Between a hollow reducer and the forearm of an industrial arm goes a joining piece that must keep the two in line. Datum is the reducer's output face: 104 mm across, with a 68 mm recess 4 mm deep and eight M6 threads on an 84 mm circle, the first at 22.5 degrees. The forearm's 143 mm bore surrounds it, and its floor, with a 96 mm opening, lies 16 mm from the datum. Six M8 screws come through that floor on a 128 mm circle from 18 degrees, with 15 mm of thread to engage, and a 6 mm pin sits at radius 62 and 48 degrees. A cable sleeve 32.8 mm across passes through the middle, held by three M3 screws on a 46 mm circle from 0 degrees. The joint sees up to 580 N m of bending and 200 N m of torque. 600 a year.

Tightening decides the material. 580 N m puts 4 × 580 / (8 × 0.084) = 3.5 kN on the worst M6 and 3.0 kN on the worst M8, and the M8 screws thread into this piece; aluminium would bear that too. But a class 12.9 M6 pulls about 16 kN when it is fully tightened, and its head presses on 44 mm² with 16,000 / 44 = 364 MPa. Under a head a metal bears about its tensile strength, which is 310 MPa for 6061-T6 and at least 560 MPa for C45 steel. So the flange is of C45, and 15 mm of M8 thread in it is plenty.

The disc is 16 mm thick, to fill the space up to the forearm's floor. A 3 mm spigot enters the reducer's recess, and the 142.92 mm rim centres the forearm. Both are turned in one chucking with the 33 mm bore, so the forearm runs true to the reducer.

The M6 heads are sunk 7 mm deep, which keeps them clear of the edge of the floor's opening, only 1 mm outside them, and leaves 9 mm of steel to clamp. The pin only fixes the angle, since the rim already centres. The holes are cut on the mill, and the flange is blackened.

The model, in FreeCAD:

```python
"""J4 flange, between reducer and forearm. Z = 0 is the reducer's output face, and +Z points to the forearm.

The heights in the constants count from a plane 262 behind that face.
"""

import math
import FreeCAD as App
import Part
from FreeCAD import Vector

PITCH = {3: 0.5, 4: 0.7, 5: 0.8, 6: 1, 8: 1.25, 10: 1.5, 12: 1.75, 16: 2}
TAP_DRILL = {3: 2.5, 4: 3.3, 5: 4.2, 6: 5, 8: 6.8, 10: 8.5, 12: 10.2, 16: 14}
CLEARANCE = {3: 3.4, 4: 4.5, 5: 5.5, 6: 6.6, 8: 9, 10: 11, 12: 13.5}
COUNTERBORE = {3: 6.5, 4: 8, 5: 9.5, 6: 11, 8: 14.5, 10: 18, 12: 20}
SLIP, WIDE_SLIP = 0.03, 0.08  # off the diameter of a pilot; of one over 50, save the spigot, which takes 0.03


def pilot_for(bore):
    return bore - (WIDE_SLIP if bore > 50 else SLIP)


def polar(radius, angle):
    return radius * math.cos(math.radians(angle)), radius * math.sin(math.radians(angle))


def circle(count, diameter, start=0):
    return [polar(diameter / 2, start + 360 * k / count) for k in range(count)]


def chamfered(profile):
    """(diameter, height) points; a third number breaks that corner by so much."""
    points = []
    for k, (d, z, *size) in enumerate(profile):
        if not size:
            points.append((d, z))
        for other in (profile[k - 1], profile[(k + 1) % len(profile)]) if size else ():
            share = size[0] / math.hypot((other[0] - d) / 2, other[1] - z)
            points.append((d + (other[0] - d) * share, z + (other[1] - z) * share))
    return points


def turned(profile):
    """A closed profile of (diameter, height) revolved about Z."""
    points = [Vector(d / 2, 0, z) for d, z in chamfered(profile)]
    face = Part.Face(Part.makePolygon(points + points[:1]))
    solid = face.revolve(Vector(0, 0, 0), Vector(0, 0, 1), 360)
    if solid.Volume < 0:
        solid.reverse()
    return solid


def rod(diameter, start, end):
    return Part.makeCylinder(diameter / 2, end - start, Vector(0, 0, start))


def around(solid, height, points):
    return [solid.translated(Vector(x, y, height)) for x, y in points]


def tapped(seat, points, d, length, grip, wall=0):
    """Tapped holes; wall is the thickness that they go right through, if they do."""
    if wall:
        return around(rod(d, -wall, 0), seat - grip, points)
    core = TAP_DRILL[d]
    thread = length - grip + 1.6 * PITCH[d]
    drilled = thread + 2 * PITCH[d]
    hole = turned([(0, 0), (d, 0), (d, -thread), (core, -thread), (core, -drilled), (0, -drilled - 0.18 * core)])
    return around(hole, seat - grip, points)


def passages(seat, points, d, grip, sunk):
    """Clearance holes, with counterbores so deep."""
    bore, head = CLEARANCE[d], COUNTERBORE[d]
    hole = turned([(0, sunk), (head, sunk), (head, 0), (bore, 0), (bore, -grip), (0, -grip)])
    return around(hole, seat, points)


def dowel_rooms(face, points, d, length):
    """Holes for pins that stand half in the piece under the face, half in the one over it."""
    reach = length / 2 + 1
    return around(rod(d, -reach, reach), face, points)


J4_OUTPUT_END = 262
J4_DISC_SEAT_D = 143
J4_DISC, J4_SPIGOT = 16, 68
J4_DISC_SCREWS = dict(seat=J4_OUTPUT_END + 9, points=circle(8, 84, 22.5), d=6, grip=9)
POCKET_FLOOR = 299
FOREARM_WASHER = (15.6, 8.4, 4)
FOREARM_BOLTS = dict(seat=POCKET_FLOOR + FOREARM_WASHER[2], points=circle(6, 128, 18), d=8, length=40, grip=25, wall=J4_DISC)
J4_DOWEL = dict(face=J4_OUTPUT_END + J4_DISC, points=[polar(62, 48)], d=6, length=16)
SLEEVE_D = 33
SLEEVE_COLLAR = (56, 4)
SLEEVE_SCREWS = dict(seat=J4_DOWEL["face"] + SLEEVE_COLLAR[1], points=circle(3, 46), d=3, length=10, grip=SLEEVE_COLLAR[1])


def revolved(outside, bore):
    return turned([*outside, *bore[::-1]])


def j4_flange_profile():
    rim, spigot = pilot_for(J4_DISC_SEAT_D), J4_SPIGOT - SLIP
    return [(spigot, -3, 0.5), (spigot, 0), (rim, 0, 0.5), (rim, J4_DISC, 1)], [(SLEEVE_D, -3, 0.5), (SLEEVE_D, J4_DISC, 0.8)]


flange = revolved(*j4_flange_profile())
rooms = passages(**J4_DISC_SCREWS, sunk=J4_DISC - J4_DISC_SCREWS["grip"]) + tapped(**FOREARM_BOLTS)
rooms += dowel_rooms(**J4_DOWEL) + tapped(**SLEEVE_SCREWS)

result = flange.cut([room.translated(Vector(0, 0, -J4_OUTPUT_END)) for room in rooms])
Part.show(result)
```
